In a robot vacuum cleaner's brush gearbox, this last gear turns the brush roller at 1,250 rpm, with 0.04 N·m in normal use and 0.15 N·m at a jam. Zero is the inner face of the larger bronze bush; plus points away from the roller. That bush (bore 12 mm) lies at −5 to 0, in a housing passage 12.8 mm wide; a smaller one (bore 4, outside 7 mm) lies at 9.1 to 12.1. The driving pinion has 14 teeth of module 0.6, shifted +0.2, 12.6 mm away, from 0.3 to 4.7. The wheel beside it, from 4.7 to 7.8, comes within 3.7 mm of our axis. The roller's 6.75 mm square spindle reaches from −10.1 to −3.6; its last 2.5 mm taper. It pushes sideways toward the small bush, and owners pull it out for cleaning. Space ends at 13.7. Yearly need: 100,000.

Gear, both journals and the roller's coupling become one acetal moulding, which slides well on bronze and needs no assembly.

Centres of 12.6 mm at module 0.6 make 42 teeth in all, so this gear has 28, shifted −0.2 to match the pinion. The face is 3.1 mm wide. A jam puts 150 / 8.4 = 18 N on a tooth. Shift and backlash leave the tooth 0.93 mm thick at its root; if it takes the whole load at its tip, along a slanting line that crosses the tooth's middle 1.25 mm above the root, it sees 6 × 18 × 1.25 / (3.1 × 0.93²), about 50 MPa, which acetal, yielding at about 65 MPa, stands for short spells. At sharp corners acetal would crack early, so the roots have a radius of 0.15 mm. It stays clear of the pinion's tips, which pass 0.15 mm above the roots.

The large journal is 11.85 mm and the small one 3.92 mm: the play covers moulding tolerance and swelling with warmth. A 6.6 mm collar takes the side thrust on the small bush's face. It can't be much bigger, since the neighbouring wheel passes 3.7 mm from the axis.

The socket is 7 mm square and 5.8 mm deep, with 0.25 mm of play, so the roller goes in by hand. About 1.1 mm of wall remains at its corners. Behind it, stepped holes core out the middle against sink marks. The gate is on the end of the pin. That end lies at 13.0, and at 13.15 when the thrust holds the collar against the bush, which leaves 0.55 mm for the gate's stub. With a pin 0.5 mm longer, only 0.05 mm would be left, and a stub of 0.3 mm would stand 0.25 mm out of the space. The shorter pin still passes right through its bush.

The part in FreeCAD (millimetres):

```python
"""Roller drive gear. Here z = 0 is the gear's face toward the roller, 0.3 beyond the larger bush's inner face; plus points away from the roller."""

import math
import FreeCAD as App
import Part
from FreeCAD import Vector

DRAFT, DEEP_DRAFT = 1.0, 0.55  # degrees, on low and on tall walls
BACKLASH = 0.07  # taken off each tooth
ROOT_RADIUS = 0.15  # acetal would crack early at sharp tooth roots
JOURNAL_PLAY, DRIVE_PLAY = 0.08, 0.15  # taken off a moulded journal in a bronze bush, and off the large one of the roller's drive gear
ROLLER_STAGE = ((0.6, 14, 0.2), (0.6, 28, -0.2))  # module, teeth and profile shift of the pinion and of this gear
DRIVE_SQUARE, DRIVE_BUSH = 7.0, (12.0, 15.0, 5.0)
TRAIN_ANGLE = 38.0
GEARBOX_FLOOR = 81.1
GEARBOX_RIM = 93.2
GEAR_FACE = 3.1


def sin(degrees):
    return math.sin(math.radians(degrees))


def cos(degrees):
    return math.cos(math.radians(degrees))


def tan(degrees):
    return math.tan(math.radians(degrees))


def polar(r, degrees, about=Vector(0, 0, 0)):
    return about + Vector(r * cos(degrees), r * sin(degrees), 0)


def rounded_square(side, r, z, turn):
    centres = [polar((side / 2 - r) * math.sqrt(2), turn + 45 + 90 * k, Vector(0, 0, z)) for k in range(4)]
    edges = []
    for k in range(4):
        a = turn + 90 * k
        start, middle, end = [polar(r, a + b, centres[k]) for b in (0, 45, 90)]
        edges.append(Part.Arc(start, middle, end).toShape())
        edges.append(Part.makeLine(end, polar(r, a + 90, centres[(k + 1) % 4])))
    return Part.Wire(edges)


def disc(d, a, b, draft=DRAFT):
    """A round solid from level a up to level b, narrowing toward b."""
    return Part.makeCone(d / 2, d / 2 - (b - a) * tan(draft), b - a, Vector(0, 0, a))


def spin(points):
    """A profile of (radius, height) revolved about the z axis."""
    corners = [Vector(x, 0, z) for x, z in points]
    section = Part.Face(Part.makePolygon(corners + corners[:1]))
    return section.revolve(Vector(0, 0, 0), Vector(0, 0, 1), 360)


def teeth(module, count, shift, height):
    """Involute teeth of 20 degrees; a tooth points along x."""
    pitch = module * count / 2
    base, tip, root = pitch * cos(20), pitch + module * (1 + shift), pitch - module * (1.25 - shift)
    involute = lambda r: math.tan(math.acos(base / r)) - math.acos(base / r)
    thick = module * (math.pi / 2 + 2 * shift * tan(20)) - BACKLASH
    half = lambda r: math.degrees(thick / 2 / pitch + involute(pitch) - involute(max(r, base)))
    foot = max(root, base)
    flank = [foot, foot + 0.4 * (tip - foot), tip]
    edges = []
    for k in range(count):
        mid = 360 / count * k
        at = lambda r, side, turn=0: polar(r, mid + turn + side * half(r))
        if root < foot:
            edges.append(Part.makeLine(at(root, -1), at(foot, -1)))
        edges.append(Part.Arc(*[at(r, -1) for r in flank]).toShape())
        edges.append(Part.makeLine(at(tip, -1), at(tip, 1)))
        edges.append(Part.Arc(*[at(r, 1) for r in reversed(flank)]).toShape())
        if root < foot:
            edges.append(Part.makeLine(at(foot, 1), at(root, 1)))
        edges.append(Part.makeLine(at(root, 1), at(root, -1, 360 / count)))
    gear = Part.Face(Part.Wire(edges)).extrude(Vector(0, 0, height))
    roots = [e for e in gear.Edges
             if e.BoundBox.ZLength > height / 2
             and math.hypot(e.CenterOfMass.x, e.CenterOfMass.y) < root + 0.01]
    return gear.makeFillet(ROOT_RADIUS, roots)


gear = teeth(*ROLLER_STAGE[1], GEAR_FACE)
r, collar = (DRIVE_BUSH[0] - DRIVE_PLAY) / 2, GEARBOX_RIM - GEARBOX_FLOOR - 3.45
bush = spin([(0, 0), (0, -9.4), (r - 0.4, -9.4), (r - 0.1, -9.1), (r, 0)])
shoulder = disc(6.6, GEAR_FACE, collar)  # takes the roller's side thrust to the end bush
journal = disc(4 - JOURNAL_PLAY, collar, 12.7, DEEP_DRAFT)  # ends early enough to leave room for the gate's stub
body = gear.fuse(bush).fuse(shoulder).fuse(journal).removeSplitter()

# square socket for the roller
inset = (9.4 - 3.6) * tan(DEEP_DRAFT)
socket = Part.makeLoft([
    rounded_square(DRIVE_SQUARE, 0.6, -9.4, TRAIN_ANGLE),
    rounded_square(DRIVE_SQUARE - 2 * inset, 0.6 - inset, -3.6, TRAIN_ANGLE),
], True, True)
body = body.cut(socket)
body = body.cut(disc(4.4, -3.6, 1.2))
body = body.cut(disc(3, 1.2, collar - 2))

result = body.removeSplitter()
Part.show(result)
```
